- Three of these carry a plate shaker's platform and keep it from turning as it circles.
- Datum: the top face of a pair of fixed bearings, on their axis.
- Fixed pair: from -12 to 0 mm. Platform bearing: from 4 to 10 mm, its axis offset by 0.5 mm.
- All three bearings: 6 mm bore, 6 mm wide, inner ring 10.2 mm outside, outer ring from 10.8 mm.
- Platform with its load: 1.15 kg, driven at up to 1,500 rpm. That makes 11 N of weight and 14 N sideways, shared by the three; allow for one taking it all.
- The three throws must agree. Rubber sleeves round the platform's bearings take up small differences only.
- Needed: 450 a year. Indoors, with occasional drips.

This is a tiny crank: a journal for the lower pair, a collar, and a pin 0.5 mm off centre. I turn the journal from stainless 303 bar, then the pin in offset soft jaws, and grind both. The pin's position is held to 0.03 mm, because the throws have to agree.

Both diameters are 6.005 mm, a light press in the inner rings. The journal is 12 mm long and the pin 6 mm, so neither sticks out of its bearings.

The 4 mm collar sets the gap and carries the platform's weight. At 9.5 mm across, its rim lies up to 5.25 mm from the pin's axis. That is still inside the outer ring's 5.4 mm, so it doesn't rub. Strength isn't the issue: 14 N acting 7 mm above the journal bends it with 14 x 7 / 21 = 5 MPa.

CAD program (build123d, mm):

```python
"""Idler crank."""

from functools import cache
from build123d import *

BEARING_626 = (6, 19, 6)
JOURNAL_PRESS = 0.005
THROW = 0.5
IDLER_COLLAR = (9.5, 4)


def turned(*profile):
    """A solid of revolution about z, from (diameter, z) points."""
    with BuildPart() as piece:
        with BuildSketch(Plane.XZ):
            with BuildLine():
                Polyline(*[(d / 2, z) for d, z in profile], close=True)
            make_face()
        revolve(axis=Axis.Z)
    return piece.part


@cache
def make_idler_crank():
    pin, wide, (collar, high) = BEARING_626[0] + JOURNAL_PRESS, BEARING_626[2], IDLER_COLLAR
    with BuildPart() as crank:
        add(turned((0, -2 * wide), (pin - 1, -2 * wide), (pin, 0.5 - 2 * wide), (pin, 0), (collar, 0), (collar, high), (0, high)))
        with Locations((THROW, 0, high)):
            add(turned((0, 0), (pin, 0), (pin, wide - 0.5), (pin - 1, wide), (0, wide)))
    return crank.part


result = make_idler_crank()
```
